Please design the spool for a drone's delivery winch. It stores 33 m of 0.8 mm braided polyethylene line, of which 30 m runs out, with up to 45 N on it.

The winch actuator stands upright. Take the top of its 26 mm output flange as z 0. The flange has an 8 mm pilot, 3 mm high, and M3 threads 8 mm deep at ±6.5 mm both ways from the axis. The line leaves level at z 9 toward a fixed pulley. Keep the full coil within 28 mm radius, so that the load asks no more than 1.3 N m of the actuator.

Screw tips hang at z 20 above. The spool leaves through a hatch that passes 66 mm diameter at most. The line's end must be secured, and replaceable once the winch is out. Some rain comes in on the line. Forty per year.

The line's volume sets the spool. At 79% packing, 33 m fills a 14 mm wide space from 17.5 to 28 mm radius, so the core is 35 mm across. Flanges of 62 mm stand 3 mm above the full coil and still pass the hatch. With 2 mm flanges the width is 18 mm, which puts the coil's middle at z 9 and clears the screw tips.

I turn it from 6061-T6, with barrel and pilot bore in one chucking so that they run true.

A 27 mm recess from above leaves a 4 mm barrel wall and a 4 mm floor. The four screws go in there; at 45 N x 28 mm = 1.26 N m each takes 34 N sideways. The line passes through a 1.6 mm hole in the wall to a knot in the recess, where it can be reached and retied.

The model, in CadQuery:

```python
"""Drum. About the middle of its barrel. The line passes through the barrel's wall to a knot in the open recess."""

import cadquery as cq

WINCH_PILOT = 8
DRUM_BOLT = 6.5
DRUM_D, DRUM_CORE_D, DRUM_W, DRUM_FLANGE, DRUM_RECESS, DRUM_FLOOR, LINE_ANCHOR = 62, 35, 18, 2, 27, 4, 1.6
CLEAR = {2: 2.4, 2.5: 2.9, 3: 3.4, 4: 4.5, 5: 5.5}
LEAD_IN = 0.5

half, inner, core, r = DRUM_W / 2, DRUM_W / 2 - DRUM_FLANGE, DRUM_CORE_D / 2, DRUM_D / 2

part = (
    cq.Workplane("XZ")
    .polyline([(0, half), (r, half), (r, inner), (core, inner), (core, -inner), (r, -inner), (r, -half), (0, -half)])
    .close()
    .revolve(360, (0, 0), (0, 1))
)
part = part.faces(">Z").workplane(origin=(0, 0, 0)).hole(DRUM_RECESS, DRUM_W - DRUM_FLOOR)
part = part.faces("<Z").workplane(origin=(0, 0, 0)).hole(WINCH_PILOT)
part = part.faces("<Z").edges(cq.selectors.RadiusNthSelector(0)).chamfer(LEAD_IN)
part = (
    part.faces("<Z")
    .workplane(origin=(0, 0, 0))
    .rarray(2 * DRUM_BOLT, 2 * DRUM_BOLT, 2, 2)
    .hole(CLEAR[3])
)
part = part.cut(cq.Workplane("XZ").circle(LINE_ANCHOR / 2).extrude(-core))

result = part
```
